Two 4.8 mm steel balls in a model car have to be joined so that one steers the other. Their centres are 26 mm apart. The first hangs from a servo arm on a vertical stud, with a 3.2 mm neck above it that widens from 2.9 mm over the ball's centre; the second sits on a level stud that points across the line between them. Push and pull reach 14 N along that line. Owners fit and remove the part by hand, and it must swivel freely in dry and damp air, from 0 to 55 °C. Plan for 300,000 a year.

Each ball can only be reached from the side opposite its stud, so the cups open across the link and a quarter turn apart. That also keeps the 14 N on the cup walls and off the snap.

The cups must stretch, so the material is unfilled nylon. A 4.65 mm mouth passes a 4.8 mm ball with 3.2% of stretch; I estimate 25 to 50 N by hand, still to be tested. Behind the mouth the seat is 4.88 mm, so the ball turns freely. Closed domes keep grit out from behind. The rim ends 1.65 mm past the ball's centre, well short of the widening neck.

The mould parts along the shank. One cup strips off a ball-shaped pin while warm. The other lies across the pull, so its ball-shaped pin sits on a slide, which draws back once the mould has opened and the warm cup has room to stretch. The shank is 3.5 mm thick in the middle and flares into both cups.

The part in FreeCAD (millimetres):

```python
"""Link. A barrel-shaped shank along x that flares into two closed cups; the one at +x opens to +z, the other to +y."""

import math
import FreeCAD as App
import Part
from FreeCAD import Vector

BALL_D = 4.8
LINK_CENTRES, SHANK_D, SHANK_END_D = 26, 3.5, 3.2
DOME_R, BAND_R, CUP_RIM, CUP_RIM_R = 3, 3.25, 1.65, 0.4
BANDS_FROM = (0.5, 1.05)  # the cup at the gate has a broad band, the other a narrow flange
MOUTH_D, MOUTH_LAND, LEAD_IN_D = 4.65, 0.15, 5.4  # a bead all round, which goes on and off with 25 to 50 N
SOCKET_D = BALL_D + 0.08  # the ball swivels freely in it, also when the nylon is dry
BEAD_AT = math.sqrt(SOCKET_D**2 - MOUTH_D**2) / 2
BLEND_L, BLEND_D = 1.8, 4.1
MARK_D, MARKS = 2.2, [(-2.5, 1.35), (7.8, 1.25)]  # place along the shank, height of the floor
PANEL_START, PANEL_DEPTH, PANEL_EDGE = 3.6, 0.06, 0.3
GATE_STUB = (0.4, 1.2, CUP_RIM - CUP_RIM_R - BANDS_FROM[0])
X_AXIS, Z_AXIS = Vector(1, 0, 0), Vector(0, 0, 1)


def lean(height, degrees):
    return height * math.tan(math.radians(degrees))


def arc(*points):
    return Part.Arc(*points).toShape()


def cup_profile(band_from):
    """Half section of a link cup: a dome, and a band round the mouth. It widens all the way to the rim's rounding."""
    foot_r = BAND_R - lean(CUP_RIM - band_from, 3)
    dome = arc(
        Vector(0, 0, -DOME_R),
        Vector(DOME_R * math.sqrt(0.5), 0, -DOME_R * math.sqrt(0.5)),
        Vector(DOME_R, 0, 0),
    )
    # The rim's rounding, between the leaning band and the flat top
    corner = Vector(BAND_R, 0, CUP_RIM)
    setback = CUP_RIM_R / math.tan(math.radians((90 - 3) / 2))
    slope = math.radians(3)
    low = corner - Vector(math.sin(slope), 0, math.cos(slope)) * setback
    high = corner - Vector(setback, 0, 0)
    centre = high - Vector(0, 0, CUP_RIM_R)
    rounding = arc(low, centre + (corner - centre).normalize() * CUP_RIM_R, high)
    band = Part.makePolygon([
        Vector(DOME_R, 0, 0),
        Vector(DOME_R + lean(band_from, 3), 0, band_from),
        Vector(foot_r, 0, band_from),
        low,
    ])
    top = Part.makePolygon([high, Vector(0, 0, CUP_RIM), Vector(0, 0, -DOME_R)])
    return Part.Face(Part.Wire([dome, band, rounding, top]))


def socket_profile():
    """Half section of the ball's seat, with its bead and lead-in."""
    bottom, bead = Vector(0, 0, -SOCKET_D / 2), Vector(MOUTH_D / 2, 0, BEAD_AT)
    seat = arc(bottom, Vector(SOCKET_D / 2, 0, 0), bead)
    mouth = Part.makePolygon([
        bead,
        Vector(MOUTH_D / 2, 0, BEAD_AT + MOUTH_LAND),
        Vector(LEAD_IN_D / 2, 0, CUP_RIM),
        Vector(0, 0, CUP_RIM),
        bottom,
    ])
    return Part.Face(Part.Wire([seat, mouth]))


half = LINK_CENTRES / 2
# Each cup is drawn opening to +z, with its outer end at +x
cups = [
    App.Placement(Vector(half, 0, 0), App.Rotation()),
    App.Placement(Vector(-half, 0, 0), App.Rotation(Vector(0, 1, 1), 180)),
]
reach = half - BALL_D / 2 + 0.4
neck = reach - BLEND_L
barrel = [(-neck, SHANK_END_D / 2), (0, SHANK_D / 2), (neck, SHANK_END_D / 2)]

flank = arc(*[Vector(x, r, 0) for x, r in barrel])
# The blends run on tangentially from the barrel
start = Vector(neck, SHANK_END_D / 2, 0)
chord = Vector(reach, BLEND_D / 2, 0) - start
slope = 2 * math.atan2((SHANK_D - SHANK_END_D) / 2, neck)
tangent = Vector(math.cos(slope), -math.sin(slope), 0)
along = chord / chord.Length
middle = start + (tangent + along) * (chord.Length / 2 / (1 + tangent.dot(along)))
ends = [
    arc(
        Vector(way * neck, SHANK_END_D / 2, 0),
        Vector(way * middle.x, middle.y, 0),
        Vector(way * reach, BLEND_D / 2, 0),
    )
    for way in (-1, 1)
]
core = Part.makePolygon([
    Vector(reach, BLEND_D / 2, 0),
    Vector(reach, 0, 0),
    Vector(-reach, 0, 0),
    Vector(-reach, BLEND_D / 2, 0),
])
link = Part.Face(Part.Wire([flank, ends[1], core, ends[0]])).revolve(Vector(), X_AXIS, 360)

# The blends end level with the rims
for cup in cups:
    above = Part.makeBox(
        2 * (half - neck), BLEND_D, BLEND_D, Vector(neck - half, -BLEND_D / 2, CUP_RIM)
    )
    link = link.cut(above.transformed(cup.toMatrix()))

# A shallow panel for the part number, and two ejector marks
floor = arc(*[Vector(x, r - PANEL_DEPTH, 0) for x, r in barrel])
outside = Part.makePolygon([
    Vector(neck, SHANK_END_D / 2 - PANEL_DEPTH, 0),
    Vector(neck, SHANK_D, 0),
    Vector(-neck, SHANK_D, 0),
    Vector(-neck, SHANK_END_D / 2 - PANEL_DEPTH, 0),
])
panel = Part.Face(Part.Wire([floor, outside])).revolve(Vector(), X_AXIS, 360)
panel = panel.common(Part.makeBox(half, 2 * half, half, Vector(PANEL_START, -half, PANEL_EDGE)))
link = link.cut(panel)
for x, z in MARKS:
    link = link.cut(Part.makeCone(MARK_D / 2 - 0.1, MARK_D / 2, 0.6, Vector(x, 0, z)))

stub = Part.makeBox(
    2 * GATE_STUB[0], GATE_STUB[1], GATE_STUB[2],
    Vector(half + BAND_R - GATE_STUB[0], -GATE_STUB[1] / 2, BANDS_FROM[0]),
)

# Over the width of the blend, the broad band runs down to the shank's middle
skirt = Part.makeCylinder(
    BAND_R - lean(CUP_RIM - BANDS_FROM[0], 3), BANDS_FROM[0], Vector(half, 0, 0)
)
skirt = skirt.common(
    Part.makeBox(BAND_R, BLEND_D, BLEND_D, Vector(half - BAND_R, -BLEND_D / 2, -BLEND_D / 2))
)
link = link.multiFuse([stub, skirt])

for cup, band_from in zip(cups, BANDS_FROM):
    shell = cup_profile(band_from).revolve(Vector(), Z_AXIS, 360)
    socket = socket_profile().revolve(Vector(), Z_AXIS, 360)
    link = link.fuse(shell.transformed(cup.toMatrix())).removeSplitter()
    link = link.cut(socket.transformed(cup.toMatrix()))

result = link.removeSplitter()
Part.show(result)
```
